A robot shows its status by a band of light round its body. This piece hides the LED tape along one long side. Datum: the ledge that it stands on, at the middle of the side's outer face; y inward, z up.
- The ledge runs from y = 0 to a wall at y = 22. Its front edge is rounded, so it is flat only from y = 3. A panel edge closes the recess above, at z = 17.
- The tape is on that wall, centred at z = 10, with its light face at y = 20.3. It is chip-on-board, 810 chips a metre. Its LEDs reach 142 mm from the middle toward the robot's front and 132 mm toward the rear, where its wires go through the wall.
- The side is 316 mm long at y = 0. At both ends the corner pieces continue the band, at 45° to this one.
- The band must glow evenly, without bright dots.
- Hands lift the robot by the panel edge above, so fingertips need the front of the recess.
- 200 a year.

Fingers need the front of the recess and the tape needs distance, so the glowing face goes far back, between y = 15.5 and 17. That leaves 3.3 mm to the LEDs; with a continuous tape and opal material it should hide the dots, to be confirmed on a sample.

The ends need a longer tape. At the back the piece reaches 150.7 mm each way from the middle, so with the present tape its last 19 mm at the rear and 9 mm at the front have no LEDs behind them and stay dark. The tape's designer is therefore asked for LEDs along the whole wall, 148 mm each way, 296 mm instead of 274, from a tape whose cut marks give that length. Its wires are to be soldered to pads on its back, because pads on its face cost a bare end. The designer of the panel with the wall is asked for an upright slot of 4 x 10 mm behind the tape, in place of the wires' hole. A round bush doesn't fit it, so the slot is to be filled with neutral-cure silicone round the wires, to keep them off the sheet's edge.

The LEDs then stop 2.7 mm short of each end of the piece. From the very end, the nearest one lies 39° aside (tan 39° = 2.7 / 3.3), and all together give it only about an eighth of the direct light that the middle gets, so the ends are lit, but much more faintly than the middle. The corner's tape must reach the end of its own wall too and add its light there, which makes about a third. Light reflected in the recess must fill in the rest, and the sample must include a corner to show whether the joint looks even. The diffuser keeps its shape for the longer tape.

An angle of opal polycarbonate, 15 x 15 x 1.5 mm, does it with one cheap operation, sawing. Its flat leg lies forward on the ledge and gives a 14 mm wide strip to bond; its front 1 mm overhangs the ledge's rounded edge. Its upright leg covers the whole height of the tape and stops 2 mm under the panel edge.

Both ends are cut at 22.5°, so the piece is 301.4 mm long at the back and 313.8 mm at the front. Each cut is set back 0.25 mm, for a 0.5 mm gap to the corner piece. Polycarbonate also stands up to fingertips better than brittle acrylic.

The model, in OpenSCAD:

```openscad
// Side diffuser. Its lower back edge lies on x and its y points outward: y = 0 here is the brief's y = 17.

$fn = 96;
eps = 0.01;

TAN_MITRE = tan(22.5);
LENGTH = 420;
CORNER = 52;
SIDE_HALF = LENGTH / 2 - CORNER;
SEAM = 0.25;  // half the gap of a mitre
DIFFUSER_W = 15;
DIFFUSER_H = 15;
DIFFUSER_T = 1.5;
DIFFUSER_INSET = 17;

// Half the length of a face, that deep inside the shell.
function mitre(half, depth) = half - depth * TAN_MITRE - SEAM;

half = SIDE_HALF;

inner = mitre(half, DIFFUSER_INSET);
outer = inner + DIFFUSER_W * TAN_MITRE;

module angle() {
    intersection() {
        rotate([90, 0, 90])
            linear_extrude(height = 2 * half, center = true)
                polygon([
                    [0, 0], [DIFFUSER_W, 0], [DIFFUSER_W, DIFFUSER_T],
                    [DIFFUSER_T, DIFFUSER_T], [DIFFUSER_T, DIFFUSER_H], [0, DIFFUSER_H]
                ]);
        translate([0, 0, -eps])
            linear_extrude(height = DIFFUSER_H + 2 * eps)
                polygon([[-inner, 0], [inner, 0], [outer, DIFFUSER_W], [-outer, DIFFUSER_W]]);
    }
}

angle();
```
